A 4 m brush head weighing about 222 kg hangs from an arm by a bracket, and this part is the bracket's foot, bolted to the head. Take the point under the main pivot as the datum. Two pads on the head, each 180 x 72 mm, are centred 260 mm to either side along the head; each has four M10 threads, 130 mm apart along the head and 40 mm across it. Two upright cheeks of 12 mm plate are to be welded on top, 120 mm apart inside and reaching 488 mm each way. When the head is tilted, one pad may pull or push with 8 kN. It works outdoors in dust, and 60 are needed a year.

The foot must spread the load of two cheeks over two pads, and must unbolt so that the whole head can come off. A single flat strip of S355 does both, laser-cut with all its holes.

It is 1,000 mm long, 12 mm more than the cheeks at each end, and 160 mm wide. The cheeks' outer faces are 144 mm apart, so 8 mm is left on each side for the weld.

All eight bolts lie between the cheeks, 20 mm either side of the middle. That leaves 40 mm from each bolt's axis to the cheek, enough for a socket. The same 40 mm is the lever that bends the strip: 4 kN a side over 180 mm, less two 11 mm holes, gives about 61 MPa at 10 mm thickness.

The part in FreeCAD (millimetres):

```python
"""Hanger rail."""

import FreeCAD as App
import Part
from FreeCAD import Vector

SIDES = (-1, 1)
CLEAR = {3: 3.4, 4: 4.5, 5: 5.5, 6: 6.6, 8: 9, 10: 11, 12: 13.5, 16: 17.5}  # clearance holes
HANG = (60, 590)
HANGER_L = 1000
HANGER_W = 160
HANGER_T = 10
SPINE_PAD_XS = (HANG[0] - 260, HANG[0] + 260)
SPINE_PAD_BOLTS = [(a * 65, b * 20) for a in SIDES for b in SIDES]


def holes(d, *places):
    return [Part.makeCylinder(d / 2, HANGER_T, Vector(x, y, 0)) for x, y in places]


rail = Part.makeBox(HANGER_L, HANGER_W, HANGER_T, Vector(-HANGER_L / 2, -HANGER_W / 2, 0))
corners = [e for e in rail.Edges if abs(e.BoundBox.ZLength - HANGER_T) < 0.01]
rail = rail.makeFillet(10, corners)
rail = rail.cut(holes(CLEAR[10], *[(x - HANG[0] + a, b) for x in SPINE_PAD_XS for a, b in SPINE_PAD_BOLTS]))

result = rail
Part.show(result)
```
